Three motors sit in a sealed plastic box under chlorinated pool water, and each shaft has to come out through a 47 mm port. One design must close all three ports, 60,000 a year. Take the motor's face as datum, flush with the port's outer face. The motor has a 12 mm pilot, 2.5 mm high, and four M3 holes on a 31 mm circle; each port has four screws, 3.5 mm at most, on a 45 mm square. Two of the motors have an 8 mm shaft that needs an 8 x 16 x 5 bearing and two 16 mm seals, each 5 mm wide. Their pinion pushes with 68 N at 36 mm. The third has a 6 mm shaft with two such seals, and its impeller starts at 20.6 mm. Its case is 46 mm across, but only 42 mm over the first 4 mm behind the face; the other two are 37 mm. Together the motors lose up to 25 W, which must reach the water.

The part has to pass heat, hold a bearing true and seal, which rules out plastic. At 60,000 a year an A380 die casting pays for its tool.

The base is 57 mm square and 4 mm thick, and the motor's face lies flat on it, so the heat has a short way to the water. A nose rises to 20 mm, just under the impeller. Its single 16 mm bore, 16 mm deep, takes bearing and two seals on one shaft size, or two seals alone on the other. It is cored small and bored to size, since draft would spoil the fit.

A thin ring below the base centres the part in the port. Round it runs a groove 1.5 mm deep for a 2 mm O-ring, squeezed by a quarter, inside the four port screws. The motor's screws pass through from the wet side, so they get sealing washers. An epoxy coat protects the rest from chlorine.

CAD program (CadQuery, mm):

```python
"""Motor flange. Closes a port, carries a motor with its seals and bearing, and leads its heat into the water; the motor's face lies on z = 0, on thermal paste."""

import cadquery as cq

CLEAR = 3.9
PORT_D = 47
PORT_SCREW = 22.5
FLANGE_SIZE = 57
FLANGE_THICK = 4
FLANGE_NOSE = 20
SEAL_D = 16
O_RING_R = 25.5
MOTOR_CIRCLE = 31
MOTOR_PILOT = 12


def turned(points):
    """A profile (r, z), revolved about z."""
    return cq.Workplane("XZ").polyline(points).close().revolve(360, (0, 0, 0), (0, 1, 0))


r = PORT_D / 2 - 0.1

plate = (
    cq.Workplane("XY")
    .sketch()
    .rect(FLANGE_SIZE, FLANGE_SIZE)
    .vertices()
    .fillet(5)
    .finalize()
    .extrude(FLANGE_THICK, taper=2.5)
)
nose = (
    cq.Workplane("XY", origin=(0, 0, FLANGE_THICK))
    .circle((SEAL_D + 6.8) / 2)
    .extrude(FLANGE_NOSE - FLANGE_THICK, taper=1.5)
)
spigot = turned([(r - 2, 0), (r, 0), (r - 0.1, -2.3), (r - 0.6, -3), (r - 1.7, -3)])

bore = turned([
    (0, 0),
    (MOTOR_PILOT / 2 + 0.05, 0),
    (MOTOR_PILOT / 2 + 0.35, FLANGE_THICK),
    (SEAL_D / 2, FLANGE_THICK),
    (SEAL_D / 2, FLANGE_NOSE - 0.8),
    (SEAL_D / 2 + 0.4, FLANGE_NOSE),
    (0, FLANGE_NOSE),
])
o_ring_groove = turned([
    (O_RING_R - 1.4, 0),
    (O_RING_R + 1.3, 0),
    (O_RING_R + 1.2, 1.5),
    (O_RING_R - 1.3, 1.5),
])
port_screws = (
    cq.Workplane("XY", origin=(0, 0, FLANGE_THICK))
    .rarray(2 * PORT_SCREW, 2 * PORT_SCREW, 2, 2)
    .circle((CLEAR + 0.3) / 2)
    .extrude(-FLANGE_THICK, taper=3)
)
motor_screws = (
    cq.Workplane("XY")
    .polarArray(MOTOR_CIRCLE / 2, 45, 360, 4)
    .circle(3.7 / 2)
    .extrude(FLANGE_THICK, taper=3)
)

result = (
    plate.union(nose)
    .union(spigot)
    .cut(bore)
    .cut(o_ring_groove)
    .cut(port_screws)
    .cut(motor_screws)
)
```
